This nut sets the preload of the two tapered bearings in a jib crane's main pivot, and must keep that setting for years while the pivot turns. It runs on an M115 × 2 spindle thread and bears on a sleeve 140 mm across; from that face, a retaining ring sits 25.5 away, and the housing round it is bored 182. At the factory a KM 23 socket, with four lugs for slots 12 wide, turns it from the free end with 160 N m. Later it is reset through a port of 40 in the housing's side, 12 from the sleeve, which admits a key and a bar. Bearing thrust reaches 23 kN. Make 150 a year.

A second nut, locked against the first, would shift the preload as it is tightened, so this one clamps itself. It is C45, turned 148 across and 24 high, which leaves 1.5 to the retaining ring. A 3 mm slit cuts through one side, and an M8 screw across it closes the ring by about half a millimetre onto the thread. The screw's axis is 65.5 out and at mid-height, level with the port. Its 9 mm hole leaves 3.5 of steel toward the thread and 3 outside, and its head's pocket opens outward for the key.

Four slots, 14 wide and 9 deep, take the socket's lugs, and a bar through the port. They stop 8 short of the sleeve, so the bearing face stays a full ring apart from the slit. The first slot is 55° from the slit, so that none of the four cuts into the screw's pocket or thread.

The part in build123d (millimetres):

```python
"""Main lock nut."""

from math import ceil, radians, sqrt, tan
from types import SimpleNamespace
from build123d import *

BOOM_Z, FLANGE_Z = 3588, 3194
ARM_TOP = 3535
WELD_GAP = 0.2  # off the diameter of a round piece that is welded into a hole
LEAD_IN, EDGE_BREAK = 1, 0.5
DRILL_POINT = 140
FLANGE_T = 25
HEAD_H = 347  # with its dust cap
BOOM_W, BOOM_H = 7 * IN, 9 * IN
ARM_W = ARM_H = 5.5 * IN
SPOT_DEPTH = 1
COLLAR_DROP = 37
HOUSING_H = 273
HOUSING_HOLE = 152  # in the boom
MAIN = SimpleNamespace(
    neck=140, outside=220,
    hole=125,  # in the boom, which sits on the neck ring
    neck_lead=3.5, seat_lead=2.75,  # a side, ISO 6194's lead-ins for the seals' lips
    seat=120, cup=180, width=38, cup_w=29, cage_room=173,  # ISO 355 bearing 32024 X
    spread=236, waist=118, bore=70, inside=150,
    seal_w=15, sleeve_h=34,  # lip seal 140 x 180 x 15 of DIN 3760's form A
    inner_seal=160,  # DIN 3760 lip seal 120 x 160 x 12
    thread=115, nut_d=148, nut_h=24, clamp_r=65.5,  # ISO 261 M115 x 2
    clip=SimpleNamespace(shaft=108, groove=103.25, slot=3.05, land=7, t=2.77, back=10, lug=10, eye=3.2),  # ASME B18.27, 4 1/4 in
    boss_pad=106.5, nipple_pad=108.5, brakes=(90, 150), brake_rows=(0,),  # angles, and heights from the track's middle
)
ELBOW = SimpleNamespace(
    neck=110, outside=HOUSING_HOLE - WELD_GAP,
    hole=90,  # in the arm, which sits on the spindle's head
    neck_lead=2.75, seat_lead=2.25,  # a side, ISO 6194's lead-ins for the seals' lips
    seat=85, cup=130, width=29, cup_w=22, cage_room=125,  # ISO 355 bearing 32017 X
    spread=231, waist=83, bore=50, inside=112,
    seal_w=12, sleeve_h=18,  # DIN 3760 lip seal 110 x 130 x 12
    inner_seal=120,  # DIN 3760 lip seal 85 x 120 x 12
    thread=80, nut_d=120, nut_h=22, clamp_r=50,  # ISO 261 M80 x 2
    clip=SimpleNamespace(shaft=75, groove=72, slot=2.65, land=4.5, t=2.5, back=7, lug=8.4, eye=3),  # DIN 471
    boss_pad=72.5, nipple_pad=75, brakes=(90,), brake_rows=(-31, 31),  # one above the other, with room for torch and spanner
)
CONE_FIT = -0.02
SHANK_FIT = 0.06  # H7/r6 in tube and doublers
BLEND_R = 40  # from shank to cone seat, where the moment is greatest
SLEEVE_PLAY = 0.1
SEAL_GAP = 4  # between outer seal and cone
GREASE_ROOM, INNER_SEAL_W = 22, 12  # each nipple feeds its own bearing, and the brake stays dry
TRACK_FIT = -0.2  # the low end of h11 under the inner seals, so that a cone passes without scoring their tracks
RELIEF_W = 4
TAKE_UP = 2
SLIT = 3
SLOTS, SLOT_W, SLOT_DEPTH, SLOT_R, SLOT_FLOOR = 4, 14, 9, 3.5, 8  # for a KM 23 socket in the head, a hook spanner at the elbow
SLOT_TURN = 55  # from the slit to the first slot
CLAMP_HOLE, CLAMP_POCKET, CLAMP_GRIP = 9, 14, 12  # on one side of the slit
CLAMP_CORE = 6.8
CLAMP_TAP = 16
CLAMP_DRILL = 20
BACK_OFF = 1.5  # a nut that comes loose stops here, on its circlip
NIPPLE_IN = 16
PLUG_IN_BOSS = 4
SPINDLE_HEAD_T = 9
MOUTH_STEP = 2
COVER_CIRCLE = 142
DUST_T = 6
DUST_CIRCLE = 200
CLAMP_SCREW = SimpleNamespace(d=8, head_d=13, key=6, length=25)
HEAD_Z = FLANGE_Z + FLANGE_T
COVER_Z = BOOM_Z - COLLAR_DROP + HOUSING_H
DUST_Z = HEAD_Z + HEAD_H - DUST_T
for pivot in (MAIN, ELBOW):
    pivot.shank = pivot.hole + SHANK_FIT
    pivot.blend_l = sqrt(BLEND_R ** 2 - (BLEND_R - (pivot.shank - pivot.seat - CONE_FIT) / 2) ** 2)
    pivot.mouth = SEAL_GAP + pivot.seal_w + LEAD_IN
    pivot.spacer_h = SEAL_GAP + pivot.width - pivot.cup_w
    pivot.entry = pivot.cup + 2 * LEAD_IN
    pivot.track = pivot.seat + TRACK_FIT
    pivot.seal_floor = pivot.width + GREASE_ROOM + INNER_SEAL_W
    pivot.slide_from = pivot.spread - pivot.width - TAKE_UP
    pivot.nut_at = pivot.spread + pivot.sleeve_h
    pivot.thread_from = pivot.nut_at - TAKE_UP
    pivot.relief_from = pivot.thread_from - RELIEF_W
    pivot.thread_to = pivot.nut_at + pivot.nut_h + BACK_OFF
    pivot.end = ceil(pivot.thread_to + pivot.clip.slot + pivot.clip.land)
    pivot.nipples = (pivot.width + NIPPLE_IN, pivot.spread - pivot.width - NIPPLE_IN)
    pivot.plug_l = pivot.boss_pad + PLUG_IN_BOSS - pivot.waist / 2
    pivot.cap_seat = pivot.bore + MOUTH_STEP
    pivot.cap_circle = (pivot.hole + pivot.bore) / 2
MAIN.z, MAIN.way = DUST_Z - MAIN.mouth, -1
ELBOW.z, ELBOW.way = BOOM_Z - COLLAR_DROP + ELBOW.mouth, 1
for pivot, gap, depth in ((MAIN, BOOM_Z - MAIN.z, BOOM_H), (ELBOW, ELBOW.z - ARM_TOP, ARM_H)):
    pivot.ring_h = gap + SPOT_DEPTH
    pivot.head_at = SPOT_DEPTH - gap - depth
    pivot.back = pivot.head_at - SPINDLE_HEAD_T
    pivot.neck_ring = pivot.ring_h, pivot.hole + 2 * EDGE_BREAK, ceil(pivot.blend_l)  # from the first cone to the tube, clear of the blend
    pivot.sleeve = pivot.sleeve_h, pivot.seat + SLEEVE_PLAY + 2 * LEAD_IN, LEAD_IN  # from the second cone to the nut
MAIN.top, MAIN.screw_circle = MAIN.mouth, DUST_CIRCLE
ELBOW.top, ELBOW.screw_circle = COVER_Z - ELBOW.z, COVER_CIRCLE
UP = (Align.CENTER, Align.CENTER, Align.MIN)
DOWN = (Align.CENTER, Align.CENTER, Align.MAX)


def half_section(*points):
    """The half section of a round piece, from its (radius, height) corners."""
    with BuildSketch(Plane.XZ) as section:
        Polygon(*points, align=None)
    return section.sketch


def tapped_hole(d, depth, core, drilled):
    """A blind tapped hole below the origin, with the drill's point."""
    point = core / 2 / tan(radians(DRILL_POINT / 2))
    with BuildPart(mode=Mode.PRIVATE) as hole:
        revolve(half_section((0, 0), (d / 2, 0), (d / 2, -depth), (core / 2, -depth), (core / 2, -drilled), (0, -drilled - point)), Axis.Z)
    return hole.part


def clamp_place(p):
    """The seat of the clamp screw's head in a split nut."""
    return Pos(p.clamp_r, CLAMP_GRIP, p.nut_h / 2) * Rot(-90, 0, 0)


p = MAIN

with BuildPart() as nut:
    Cylinder(p.nut_d / 2, p.nut_h, align=UP)
    Hole(p.thread / 2)
    chamfer(nut.edges().filter_by(GeomType.CIRCLE), EDGE_BREAK)
    with BuildSketch(Plane.XY.offset(SLOT_FLOOR)):
        with PolarLocations(p.nut_d / 2, SLOTS, SLOT_TURN):
            RectangleRounded(2 * SLOT_DEPTH, SLOT_W, SLOT_R)
    extrude(amount=p.nut_h, mode=Mode.SUBTRACT)
    with BuildSketch(clamp_place(p)):
        SlotCenterPoint((CLAMP_POCKET, 0), (0, 0), CLAMP_POCKET)
    extrude(amount=p.nut_d / 2, mode=Mode.SUBTRACT)
    with Locations(clamp_place(p)):
        Cylinder(CLAMP_HOLE / 2, CLAMP_GRIP, align=DOWN, mode=Mode.SUBTRACT)
        with Locations((0, 0, -CLAMP_GRIP)):
            add(tapped_hole(CLAMP_SCREW.d, CLAMP_TAP, CLAMP_CORE, CLAMP_DRILL), mode=Mode.SUBTRACT)
    Box(p.nut_d, SLIT, p.nut_h, align=(Align.MIN, Align.CENTER, Align.MIN), mode=Mode.SUBTRACT)

result = nut.part
```
